Access cover wanted for one end of a small oil drum on top of a transformer. It comes off for cleaning.

Datum: the drum's axis, which is level, at the face of its end flange. The flange is 320 mm outside and 250 mm inside, with twelve M8 threads on a 298 mm circle, the first 15 degrees above horizontal. It already has a groove with a ring gasket, which needs a flat face opposite. A boss for a screw plug, 45 mm outside with a 20 mm bore, gets welded to the cover's outside, 110 mm above the axis.

In service there is hardly any pressure, but the drum is leak-tested at 0.3 bar. Outdoors, handled by hand. 120 a year.

The gasket's groove is in the flange, so the lid can stay a plain flat disc with no machining. It is laser-cut from 6 mm S235, all holes included.

The leak test is the worst load. For a disc held at its bolt circle the stress is 1.24 × 0.03 × 149²/6² = 23 MPa, so 6 mm is far from yielding and stays flat between bolts 78 mm apart.

The outside matches the flange at 320 mm. Twelve 9 mm holes give the M8 bolts some play. The 20 mm hole for the plug boss is 110 mm above the axis; its upper edge is at 120 mm, still inside the flange's 125 mm radius, so nothing covers it.

The rim's edges are broken by 0.5 mm, for hands and so that the paint holds.

The model, in OpenSCAD:

```openscad
// Small conservator lid.

$fn = 96;

EDGE_BREAK = 0.5;  // at 45 degrees on both edges of the rim, for hands and paint
PLUG_D = 20;
POT_FLANGE = 320;
POT_CIRCLE = 298;
POT_BOLTS = 12;
POT_LID_T = 6;
POT_PLUG_UP = 110;

eps = 0.01;

// Holes of diameter d astride the x axis.
module bolt_circle(circle, count, d, thickness) {
    for (k = [0 : count - 1])
        rotate([0, 0, (k + 0.5) * 360 / count])
            translate([circle / 2, 0, -eps])
                cylinder(d = d, h = thickness + 2 * eps);
}

// A disc on z = 0, with both rims chamfered.
module disc(outside, thickness, edge) {
    r = outside / 2;
    rotate_extrude($fn = 360)
        polygon([
            [0, 0],
            [r - edge, 0],
            [r, edge],
            [r, thickness - edge],
            [r - edge, thickness],
            [0, thickness]
        ]);
}

difference() {
    disc(POT_FLANGE, POT_LID_T, EDGE_BREAK);
    bolt_circle(POT_CIRCLE, POT_BOLTS, 9, POT_LID_T);
    translate([0, POT_PLUG_UP, -eps])
        cylinder(d = PLUG_D, h = POT_LID_T + 2 * eps);
}
```
